Design the driving gear of a 1:1 right-angle pair, and with it the tooth form; its mate will be cut to match on an axis that crosses at 90 degrees. From the crossing point outward, the shaft offers a 32.015 seat from 36 to 61. A nut's washer bears on the gear at 33 and a bearing cone of 35 bore at 61. A square-ended 10 x 8 x 22 key, from 33.5 to 55.5, stands 3 mm above the shaft.

The assembled shaft goes in through a 100 mm bore. It must carry 160 Nm at 1,500 rpm in either direction, dipping in oil, without whining. Under 10 minutes of backlash is wanted. We cut gears on ordinary milling machines and have nothing to lap or grind the flanks. It must come off again with a puller. Quantity: 600 a year.

Equal speeds on crossing axes give a 45 degree pitch cone. Eighteen teeth of module 5 measure 96 over the tips and pass the 100 bore; twenty would be 100 at the pitch circle alone. The face is 20, and 160 Nm puts 4.2 kN on it. A 35 degree spiral winds each tooth through 21 degrees, more than the 20 degree pitch, so engagement overlaps and runs quietly.

The blank is 16MnCr5, turned and broached. The teeth are ball milled, so the roots are round, then case hardened. Each flank eases off by 0.02 at its ends and tip to keep edges from bearing.

Unfinished flanks need 0.2 of play at the heel, about 15 minutes, so the backlash wish is missed.

Hardening can move the bore by more than its grip on the shaft, so the bore is ground to size afterwards. It grips by 0.015, enough to centre the gear and light enough for a puller. The key carries the torque, in a keyway 3.3 deep. A 60 mm hub reaches back to the cone.

CAD program (FreeCAD, mm):

```python
"""Input gear."""

from math import acos, asin, atan, cos, log, pi, radians, sin, tan
import FreeCAD as App
import Part
from FreeCAD import Vector

INNER_CONE = 61
KEY_W = 10
KEY_HUB = 3.3
KEYWAY_R = 0.5
MODULE, TEETH, FACE_WIDTH, ADDENDUM, BACKLASH = 5, 18, 20, 4.1, 0.2  # at the heel
CROWN, TIP_RELIEF = 0.02, 0.02  # off each flank at toe and heel, and at its tip, so that no edge bears
PITCH_CONE, PRESSURE, SPIRAL = radians(45), radians(20), radians(35)
FORM_CONE, ROOT_LEAN = radians(42.1), radians(14)  # where the flank runs into the round root
HEEL = MODULE * TEETH / 2 / sin(PITCH_CONE)
TOE, MID_FACE = HEEL - FACE_WIDTH, HEEL - FACE_WIDTH / 2
TO_NORMAL = sin(PITCH_CONE) * cos(SPIRAL) * cos(PRESSURE)  # from a turn of the gear to a step square to its flank
TIP_CONE = PITCH_CONE + atan(ADDENDUM / HEEL)
GEAR_FRONT, GEAR_BACK, HUB_D = 33, 50, 60
INPUT_BORE = 32
LEFT_HAND = -1
FIRST_GAP = 360 / TEETH / 4  # from the keyway, so that a tooth meets a gap with both keys down


def flank(share):
    """(cone angle, half angle of the gap) on the involute flank, from its foot (0) to the tip (1)."""
    base = asin(sin(PITCH_CONE) * cos(atan(tan(PRESSURE) / cos(SPIRAL))))

    def involute(cone):
        return acos(cos(cone) / cos(base)) / sin(base) - acos(tan(base) / tan(cone))

    cone, eased = FORM_CONE + share * (TIP_CONE - FORM_CONE), TIP_RELIEF * share ** 4 / (MID_FACE * TO_NORMAL)
    return cone, (pi + BACKLASH / MODULE) / (2 * TEETH) + involute(cone) - involute(PITCH_CONE) + eased


def root(share):
    """The same on the round root, from one flank's foot (-1) to the other's (1)."""
    half, turn = flank(0)[1] / cos(ROOT_LEAN), share * (pi / 2 - ROOT_LEAN)
    return FORM_CONE - half * sin(FORM_CONE) * cos(SPIRAL) * (cos(turn) - sin(ROOT_LEAN)), half * sin(turn)


def on_spiral(cone, angle, distance, hand):
    """(x, y) of a tooth gap at that distance from the apex; the gap widens toward both ends by the crown."""
    crown = CROWN * (2 * (distance - MID_FACE) / FACE_WIDTH) ** 2 / (MID_FACE * TO_NORMAL)
    angle *= 1 + crown / (pi / 2 / TEETH)
    angle += hand * tan(SPIRAL) / sin(PITCH_CONE) * log(distance / MID_FACE)
    return distance * sin(cone) * cos(angle), distance * sin(cone) * sin(angle)


def make_tooth_gap(hand):
    rising = [flank(1.1 * k / 7) for k in range(8)]
    curves = [[(cone, -angle) for cone, angle in reversed(rising)], [root(k / 4) for k in range(-4, 5)], rising]
    sections = []
    for z in range(27, 53, 5):
        edges = []
        for curve in curves:
            points = [Vector(*on_spiral(cone, angle, z / cos(cone), hand), z) for cone, angle in curve]
            spline = Part.BSplineCurve()
            spline.interpolate(points)
            edges.append(spline.toShape())
            if curve is curves[0]:
                start = points[0]
        edges.append(Part.LineSegment(points[-1], start).toShape())
        sections.append(Part.Wire(edges))
    return Part.makeLoft(sections, True, False, False, 8)


def make_gear_blank(bore, hub_end):
    def tip(distance):
        slant = distance / cos(TIP_CONE - PITCH_CONE)
        return slant * sin(TIP_CONE), slant * cos(TIP_CONE)

    def end_cone(distance, z):  # square to the pitch cone
        return (distance - z * cos(PITCH_CONE)) / sin(PITCH_CONE), z

    profile = [
        (bore / 2, GEAR_FRONT + 1), (bore / 2 + 1, GEAR_FRONT),
        end_cone(TOE, GEAR_FRONT), tip(TOE), tip(HEEL), end_cone(HEEL, GEAR_BACK),
        (HUB_D / 2 + 1, GEAR_BACK), (HUB_D / 2, GEAR_BACK + 1),
        (HUB_D / 2, hub_end - 0.5), (HUB_D / 2 - 0.5, hub_end),
        (bore / 2 + 0.5, hub_end), (bore / 2, hub_end - 0.5),
    ]
    points = [Vector(r, 0, z) for r, z in profile]
    face = Part.Face(Part.makePolygon(points + points[:1]))
    return face.revolve(Vector(0, 0, 0), Vector(0, 0, 1), 360)


hand = LEFT_HAND
bore = INPUT_BORE
hub_end = INNER_CONE

keyway = Part.makeBox(bore / 2 + KEY_HUB, KEY_W, hub_end - GEAR_FRONT, Vector(0, -KEY_W / 2, GEAR_FRONT))
keyway = keyway.makeFillet(KEYWAY_R, [edge for edge in keyway.Edges if edge.BoundBox.ZLength > 1])
gap = make_tooth_gap(hand)
gaps = [gap.rotated(Vector(0, 0, 0), Vector(0, 0, 1), FIRST_GAP + k * 360 / TEETH) for k in range(TEETH)]

result = make_gear_blank(bore, hub_end).cut(keyway).cut(gaps)
Part.show(result)
```
